- The piece by which a drone's gripper holds a carton. It is laid in the carton, comes back empty and is used again.
- Datum: the middle of the carton's closed top. y runs along the carton.
- It lies on the goods, under top flaps 4 mm thick that are slit for it and taped down.
- Gripper: jaws at y −43 and +43, each with two tongues at x ±18.5. A tongue is 7 mm wide and 4.5 mm thick, reaches 8 mm inward, and has its top 11 mm above the datum. Its tip is chamfered 1 mm all round.
- The tongues draw back 18 mm to let go.
- A fixed plate, 17.6 mm above the datum, stops the part when a loader lifts the carton. Its funnel is 85.6 mm across and 86.6 mm along at the plate, and its sides fall outward at 60° to the plate.
- Load: 90 N, three times the filled carton's weight.
- Wet hands, drops, damp card.
- 300 a year.

The tongues come from two ends and the flaps must hold the part down, so it is a U: a wide foot under the flaps and two upright walls. That is one laser-cut blank with two bends, in 1.52 mm 5052-H32. A plastic one would need a mould for 300 a year.

The foot is 84 × 85 mm, as large as the funnel allows with 0.8 mm to spare each side. It spreads the pull over the card. With 90 N spread evenly, its bending stress is 90 × 83 / 8 / 32 = 29 MPa.

Each wall has two slots, 8.6 × 6.1 mm, which is 0.8 mm clear round a tongue. The walls end 16.8 mm above the datum. When the loader lifts the carton until they touch the plate, the slots are centred on the tongues. Let go, it settles 0.8 mm and hangs on the slots' upper edges, with 5.8 mm of metal above them.

The walls' four upper corners stand 16.8 mm above the carton, where square ones could cut a wet hand. So they are rounded to 1 mm in the blank, and all its edges are deburred. The slots are 19 mm from the walls' ends, so they lose nothing by it.

The round must not be much larger, because these corners centre the part across the funnel. On sides at 60°, a round adds 1 − tan 30° = 0.42 of its radius to the 0.8 mm of play. With 1 mm that makes 1.2 mm, and the tongues still find the slots: their clearance and chamfer take 0.8 + 1 = 1.8 mm. With 5 mm it would be 2.9 mm, and the tongues could strike the wall.

The part in FreeCAD (millimetres):

```python
"""Parcel handle. It is laid in each carton, under the flaps, and is used again. Lifted until it meets the guide, it has its slots in line with the tongues."""

import math

import FreeCAD as App
import Part
from FreeCAD import Vector

SIDES = (1, -1)
PLATE = 1.9
FLOOR = 276  # top of the battery floor
SHEET, BEND_R = 1.52, 2  # bent 5052 brackets
DAMPER_H = 4
CARRIER_POST_L = 35
CARRIER_TOP = FLOOR - PLATE - CARRIER_POST_L - DAMPER_H
JAW_Y = 43
TONGUE_X = 18.5
TONGUE_W = 7
TONGUE_T = 4.5
TONGUE_Z = 207
GUIDE_STANDOFF = 20
GUIDE_Z = CARRIER_TOP - GUIDE_STANDOFF - SHEET  # its underside stops the parcel's handle
FLAP_T = 4
PARCEL_TOP, HANDLE_W, HANDLE_HALF, HANDLE_PLAY = 196, 84, JAW_Y - 0.5, 0.8
HANDLE_H, HANDLE_FOOT = GUIDE_Z - HANDLE_PLAY - PARCEL_TOP, -FLAP_T - SHEET
HANDLE_SLOT = (TONGUE_W + 2 * HANDLE_PLAY, TONGUE_T + 2 * HANDLE_PLAY)
HANDLE_R = 1  # the walls' upper corners, for wet hands; the blank's edges are deburred too


def bent_section(*points, sheet=SHEET, radius=BEND_R):
    """The section across x of a bent bracket, from the sharp corners of its two faces: bends get the radius inside."""
    count = len(points) // 2
    corners = [Vector(0, y, z) for y, z in points]
    radii = [0] * len(corners)
    for k in range(1, count - 1):
        middle = (corners[k - 1] + corners[k + 1]) * 0.5
        inner, outer = sorted((k, -1 - k), key=lambda i: (corners[i] - middle).Length)
        radii[inner] = radius
        radii[outer] = radius + sheet

    edges = []
    last = corners[-1]
    for i, corner in enumerate(corners):
        start = end = corner
        if radii[i]:
            back = (corners[i - 1] - corner).normalize()
            ahead = (corners[(i + 1) % len(corners)] - corner).normalize()
            half = back.getAngle(ahead) / 2
            start = corner + back * (radii[i] / math.tan(half))
            end = corner + ahead * (radii[i] / math.tan(half))
            middle = corner + (back + ahead).normalize() * (radii[i] / math.sin(half) - radii[i])
        edges.append(Part.LineSegment(last, start).toShape())
        if radii[i]:
            edges.append(Part.Arc(start, middle, end).toShape())
        last = end
    return Part.Face(Part.Wire(edges))


out, inside, floor = HANDLE_HALF, HANDLE_HALF - SHEET, HANDLE_FOOT + SHEET
section = bent_section((-out, HANDLE_H), (-out, HANDLE_FOOT), (out, HANDLE_FOOT), (out, HANDLE_H), (inside, HANDLE_H), (inside, floor), (-inside, floor), (-inside, HANDLE_H))
handle = section.translated(Vector(-HANDLE_W / 2, 0, 0)).extrude(Vector(HANDLE_W, 0, 0))

slot_w, slot_h = HANDLE_SLOT
for s in SIDES:
    slot = Part.makeBox(slot_w, 2 * out + 2, slot_h,
                        Vector(s * TONGUE_X - slot_w / 2, -out - 1, TONGUE_Z - PARCEL_TOP - slot_h))
    slot = slot.makeFillet(0.5, [e for e in slot.Edges if e.BoundBox.YLength > out])
    handle = handle.cut(slot)

upper_corners = [e for e in handle.Edges
                 if abs(e.CenterOfMass.z - HANDLE_H) < 0.01 and abs(abs(e.CenterOfMass.x) - HANDLE_W / 2) < 0.01]
handle = handle.makeFillet(HANDLE_R, upper_corners)

result = handle
Part.show(result)
```
